Job: guide the plunging neck of a slap toy, hold it captive, and finish the shoulder of the clear dome. Zero is the top of a clamped flange on the dome's roof, 60 mm across.

The neck is acetal, 33 mm in diameter, and slides 16 mm. Its own flange, 36.6 mm across, must stop with its top at -10 mm; it runs in a cup whose bore is 37.7 mm at zero. Three 2.9 mm screws on a 25 mm radius come up through the clamped flange and stand 8 mm above it. The dome's shoulder is 82.6 mm across at -3 mm and widens below; cover its edge.

At full push the head's underside is at +31.5 mm, and 12 mm must stay free for fingers. Pushes land up to 56 mm off the axis and must not jam. Brief tests pull the head up with 90 N and sideways with 67 N, 95 mm above the collar. 200,000 needed yearly.

Guide length is what keeps an off-centre push from jamming. The finger gap caps the top at +19.5 mm, so I stop at +19 and run the bore down into the cup to -10 mm. With the mouth rounded, that makes 28 mm of guide. At a friction of 0.2 it jams only beyond 28 / 0.4 = 70 mm off the axis.

The lower end of the guide is also the upper stop for the neck's flange. A 90 N pull gives about 0.7 MPa there.

Outside, a sloping shell 87.6 mm across laps over the dome's shoulder. Three bosses under it take the screws, and six thin gussets brace the guide inside the shell. The sideways pull is the hard case: it presses the bore's mouth with about 290 N, so samples must prove it.

ABS suits the acetal neck as a partner. A two-plate mould is enough, with the bore and bosses on the core.

CAD program (CadQuery, mm):

```python
"""Collar. Z = 0 is the rim's lower edge, 5 mm below the brief's zero; the clamped flange's top is at Z = 5."""

import cadquery as cq
import math

WALL = 2
TAPER = 0.6  # draft, degrees
DRAFT = math.tan(math.radians(TAPER))
PLAY = 0.25  # a side, in running fits
SCREW_L = 13
PILOT_D = 2.3
BOSS_D = 6  # round a screw
BASE_H = 38
DOME_H = 78
PAD_H = 1
COLLAR_H = 24
COLLAR = [(43.8, 1.2), (40.1, 6), (35.5, 10), (29, 14), (19.6, 17.8)]
BOSSES, BOSS_AT = 3, 25
FLANGE_T = 3
NECK_IN = 11  # at rest the neck reaches so far into the dome, for a long guide
NECK_R = 16.5
DOME_Z = BASE_H + WALL
NECK_Z = DOME_Z + DOME_H + PAD_H - NECK_IN
COLLAR_Z = DOME_Z + DOME_H - WALL


def inset(curve, wall):
    """The curve that lies one wall inside this one."""
    at = [0.0]
    for a, b in zip(curve, curve[1:]):
        at.append(at[-1] + math.dist(a, b))
    edge = cq.Edge.makeSpline([cq.Vector(r, z, 0) for r, z in curve], parameters=at)
    ways = [edge.tangentAt(t, "parameter") for t in at]
    return [(r - wall / way.y, z) if way.y > abs(way.x) else (r, z + wall / way.x) for (r, z), way in zip(curve, ways)]


def turned(curve, wall=0):
    """The solid of revolution within a curve, less a wall."""
    curve = inset(curve, wall)
    return (
        cq.Workplane("XZ")
        .moveTo(0, curve[0][1])
        .lineTo(*curve[0])
        .spline(curve[1:], includeCurrent=True)
        .lineTo(0, curve[-1][1])
        .close()
        .revolve(360, (0, 0, 0), (0, 1, 0))
    )


def drafted(d, length, way=-1):
    """A standing boss or hole that narrows (-1) or widens (1) by the draft."""
    return cq.Solid.makeCone(d / 2, d / 2 + way * length * DRAFT, length)


def under_collar(shape, count=BOSSES):
    return (
        cq.Workplane("XY", origin=(0, 0, foot_z))
        .polarArray(BOSS_AT, 90, 360, count)
        .eachpoint(lambda loc: shape.moved(loc), True)
    )


rim, bore, foot_z, stop = COLLAR[0][0], NECK_R + PLAY, 2 * WALL + PAD_H, NECK_Z + FLANGE_T - COLLAR_Z

# gussets tie the guide to the bosses
gusset_l, gusset_w, spread = 2 * (BOSS_AT - bore - 1), 0.6 * WALL, 2 * COLLAR_H * DRAFT
gusset = (
    cq.Workplane("XY")
    .rect(gusset_l, gusset_w)
    .workplane(offset=COLLAR_H)
    .rect(gusset_l + spread, gusset_w + spread)
    .loft()
)
bosses = (
    cq.Workplane("XY")
    .union(under_collar(drafted(BOSS_D, COLLAR_H, 1)))
    .union(under_collar(gusset.val(), 2 * BOSSES))
    .intersect(turned(COLLAR, WALL / 2))
)

# The rim laps over the dome; the bore runs on inside as the neck's guide and upper stop
inner = inset(COLLAR, WALL)[:0:-1] + [(rim - 3.3, WALL + 0.2)]
collar = (
    cq.Workplane("XZ")
    .moveTo(rim - 2.3, WALL + 0.2)
    .lineTo(rim - 0.8, 0)
    .lineTo(rim, 0)
    .lineTo(*COLLAR[0])
    .spline(COLLAR[1:], includeCurrent=True)
    .lineTo(bore + 2.3, COLLAR_H)
    .lineTo(bore, COLLAR_H)
    .lineTo(bore + 0.3, stop)
    .lineTo(bore + 1.6, stop)
    .lineTo(bore + 1.75, foot_z + 1)
    .lineTo(*inner[0])
    .spline(inner[1:], includeCurrent=True)
    .close()
    .revolve(360, (0, 0, 0), (0, 1, 0))
)
collar = collar.edges(">Z").fillet(0.7)
collar = collar.edges(cq.selectors.NearestToPointSelector((0, 0, COLLAR[-1][1]))).fillet(1)
collar = collar.union(bosses)
collar = collar.cut(under_collar(drafted(PILOT_D + 0.1, SCREW_L - foot_z + 0.8)))

result = collar
```
